- Fixed axle for one furrow-opening disc of a seeder.
- Datum: the disc's inner face on its axis; z outward.
- It stands on a flat 5 mm steel blade. The axis leans 6° from square to the blade and meets the blade's surface at z −7.5 mm.
- The disc's hub turns on a sealed 6201 bearing (bore 12, 10 wide) from z 3 to 13.
- Behind the bearing goes a pack of shim rings, 12 × 18 mm and 1 mm thick as new. It is thinned as the discs wear.
- An M12 lock nut, 14.4 mm high, clamps the bearing from outside.
- Load: 200 N sideways at the disc's edge, 95 mm from the axis.
- Wet soil and sand.
- Each robot has 12, so 1,800 a year.

The lean can be made in the blade, the hub or the axle. In the axle it costs one slanted saw cut, so I saw 16 mm 304 bar at 6° and weld that end flat on the blade. The other end is turned and threaded M12.

The 16 mm shoulder stands at z 2, which leaves room for the 1 mm shim pack under the bearing's inner ring. The 12 mm end is 27 mm long. It holds shims, bearing and nut, with 1.6 mm standing out.

A side push of 200 N at 95 mm radius bends the stub with 19 N m. At the step to 12 mm that is 112 MPa, and 47 MPa in the 16 mm root. The bearing's bore sets the 12 mm, so the thicker root costs nothing.

The part in build123d (millimetres):

```python
"""Disc stub."""

import math
from build123d import *

SEEDER_T = 5
DISC_THICK = 3
DISC_LEAN = 6
DISC_OFFSET = 9.95
DISC_SHIM = 1  # the pack behind the bearing, chosen so that the disc's edge just touches that of its partner, on the blade's other side, where they enter the soil


def on_plane(plane, points):
    """Corners (u, v) or (u, v, radius) of a plane, as (point, radius)."""
    return [(plane.from_local_coords((p[0], p[1], 0)), p[2] if len(p) > 2 else 0) for p in points]


def at_y(y, points):
    return on_plane(Plane.XZ.offset(-y), points)


def outline(points):
    """The flat face inside these corners, each rounded by its radius as far as its sides allow."""
    ps, n = [p for p, _ in points], len(points)
    ways = [(ps[(k + 1) % n] - ps[k]).normalized() for k in range(n)]
    turns = [math.radians(ways[k - 1].get_angle(ways[k])) for k in range(n)]
    cuts = [r * math.tan(turn / 2) for (_, r), turn in zip(points, turns)]
    room = [min(1, (ps[(k + 1) % n] - ps[k]).length / max(cuts[k] + cuts[(k + 1) % n], 1e-9)) for k in range(n)]
    cuts = [cut * min(room[k - 1], room[k]) for k, cut in enumerate(cuts)]
    edges = []
    for k in range(n):
        start, end = ps[k] + ways[k] * cuts[k], ps[(k + 1) % n] - ways[k] * cuts[(k + 1) % n]
        if cuts[k] > 1e-6:
            edges.append(Edge.make_tangent_arc(ps[k] - ways[k - 1] * cuts[k], ways[k - 1], start))
        if (end - start).length > 1e-6:
            edges.append(Edge.make_line(start, end))
    return Face(Wire(edges))


def turned(profile, mode=Mode.ADD):
    """Revolves a profile of (radius, z) about z."""
    revolve(outline(at_y(0, profile)), Axis.Z, mode=mode)


STUB_ROOT = (SEEDER_T / 2 - DISC_OFFSET) / math.cos(math.radians(DISC_LEAN))

with BuildPart() as part:  # M12 end
    turned([(0, -12), (8, -12), (8, DISC_THICK - DISC_SHIM), (6, DISC_THICK - DISC_SHIM), (6, 28), (5, 29), (0, 29)])
    split(bisect_by=Plane((0, 0, STUB_ROOT), z_dir=(-math.sin(math.radians(DISC_LEAN)), 0, math.cos(math.radians(DISC_LEAN)))))

result = part.part
```
